- Job: closes the hub of a pool robot's rear wheel, so that leaves and hair don't wind round the screw inside. It comes off for service with a flat screwdriver.
- Datum: flat floor of the round well in the wheel; heights run outward.
- Well: 42.3 mm across up to 5.5 mm. There a lip narrows it to 41.5 mm, up to 7.5 mm; above that it opens to 42 mm and flares out from 10.6 mm.
- Inside: a plate of 34 mm, 2.5 mm high, with a screw head of 7.4 mm that reaches 5.7 mm.
- The wheel's outer face is at 15 mm, and nothing may stand beyond it, since the robot rubs along walls.
- The wheel is PP and turns at 47 rpm under water.
- Quantity: 120,000 a year, pushed on by hand.

A cap that must come off without breaking wants a tough, springy plastic, and PP suits the snap and the water.

It is a shallow cup with a side wall of 1.2 to 1.5 mm. The skirt ends 0.1 mm above the well's floor, so a knock from outside goes into the wheel and doesn't load the snap. A bead 42.2 mm across sits just under the wheel's lip and catches it by nearly 0.4 mm on the radius. Below the bead the skirt is slimmer, which leads it in.

As a full ring the bead is too stiff to push on by hand. Even if the wheel gives a third of the catch, some 9 mm of the skirt's height must shrink by 0.25 mm on a radius of 20 mm, or 1.25%. At 1,000 MPa that is 12.5 MPa, and 2π × 12.5 × 1.4 × 9 = 990 N all round; up the bead's flank of 22°, with a friction of 0.3, it takes a straight push of nearly 800 N. So the bead is cut down to three lengths of 8 mm, clear of the notches and the gate, and the skirt stands 0.2 mm inside the lip, so that it can bulge between them. They load 24 of the 133 mm round, or 18%, which leaves a straight push of about 140 N, or under 50 N for each length if the cap is tipped in. A hand can give that, but the sum is rough, so the push is to be measured on the first caps.

The face lies at 12.4 mm, 2.6 mm behind the wheel's, so walls don't touch it. Two notches in its edge, 5 mm wide, are for the screwdriver. In notches 1.2 mm deep and open on top, the blade would find nothing to lift, and a bead with a square top would lock under the lip. So the notches are cut right through the face, in to 17 mm from the axis and down to a height of 8.4 mm, and a blade laid over the wheel's rim reaches under the face. As this opens two holes into the hub, a collar hangs from the face round the screw's head, 10 mm across inside and with a wall of 1.0 to 1.2 mm. It ends at a height of 3 mm, 0.5 mm above the plate, so that hair which gets in can't wind round the screw, and the blade has room outside it. The bead's top slopes at 45°, so that it slides out past the lip. Each length presses on the lip with 0.18 × 990 / 3 = 60 N and, with the same friction, lets go at 60 × tan 62° = 110 N. With the blade's tip 13 mm inside the rim, that is some 15 N on a handle 100 mm outside it.

The mould parts on the crest of the bead, so neither half has an undercut. The gate is at that height too, on the bare skirt between two lengths, where a stub of up to 0.2 mm can't rub on the wheel. The notches' walls lean by 4°, since the mould's halves shut on each other there.

The model, in CadQuery:

```python
"""Hub cap. z points outward, and the floor of the wheel's well lies at z = 22."""

import math
import cadquery as cq

DRAFT = 0.6  # degrees, on every wall along a mould's pull
HUB_CAP_R = 20.7
REAR_HUB_L = 22


def turned(profile):
    """Revolves a profile of (radius, height) about z."""
    return cq.Workplane("XZ").polyline(profile).close().revolve(360, (0, 0, 0), (0, 1, 0))


def make_hub_cap():
    r, top = HUB_CAP_R, 34.4
    foot = REAR_HUB_L + 0.1  # the skirt ends just above the floor of the wheel's well

    # three short lengths, clear of the pry slots and of the gate at +x; they narrow both ways from the mould's parting
    low, parting, high = 24, 26.8, 28
    slope = 2 * math.tan(math.radians(DRAFT))
    less_low, less_high = (parting - low) * slope, (high - parting) * slope
    bead = (
        cq.Workplane("XY", origin=(0, 0, low))
        .rect(4 - less_low, 8 - less_low)
        .workplane(offset=parting - low)
        .rect(4, 8)
        .workplane(offset=high - parting)
        .rect(4 - less_high, 8 - less_high)
        .loft(ruled=True)
        .val()
    )
    beads = (
        cq.Workplane("XY")
        .polarArray(r, 60, 360, 3)
        .eachpoint(lambda loc: bead.moved(loc), combine=True)
        .intersect(turned([(r - 1, 24.2), (r - 0.56, 24.2), (r + 0.4, 26.6), (r + 0.4, 27), (r - 0.4, 27.8), (r - 1, 27.8)]))
    )

    cap = turned([(0, top - 0.2), (7.6, top - 0.2), (8, top), (r - 0.9, top), (r - 0.27, top - 0.8), (r - 0.2, 26.8), (r - 0.45, foot), (r - 1.6, foot), (r - 1.8, top - 2), (0, top - 2)])
    collar = turned([(5, top - 1.4), (6.2, top - 1.4), (6.1, REAR_HUB_L + 3), (5.1, REAR_HUB_L + 3)])  # collar that keeps hair off the screw
    part = cap.union(beads).union(collar)

    # pry slots, where steel shuts on steel in the mould
    root, tip = top + 0.1, REAR_HUB_L + 8.4
    less = (root - tip) * math.tan(math.radians(4))
    wide = cq.Sketch().rect(5, 5).vertices().fillet(1).reset()
    narrow = cq.Sketch().rect(5 - 2 * less, 5 - 2 * less).vertices().fillet(1 - less).reset()
    slot = (
        cq.Workplane("XY", origin=(0, 0, tip))
        .placeSketch(narrow, wide.moved(cq.Location(cq.Vector(0, 0, root - tip))))
        .loft(ruled=True)
    )
    for s in (-1, 1):
        part = part.cut(slot.translate((0, s * (r - 1.2), 0)))
    return part


result = make_hub_cap()
```
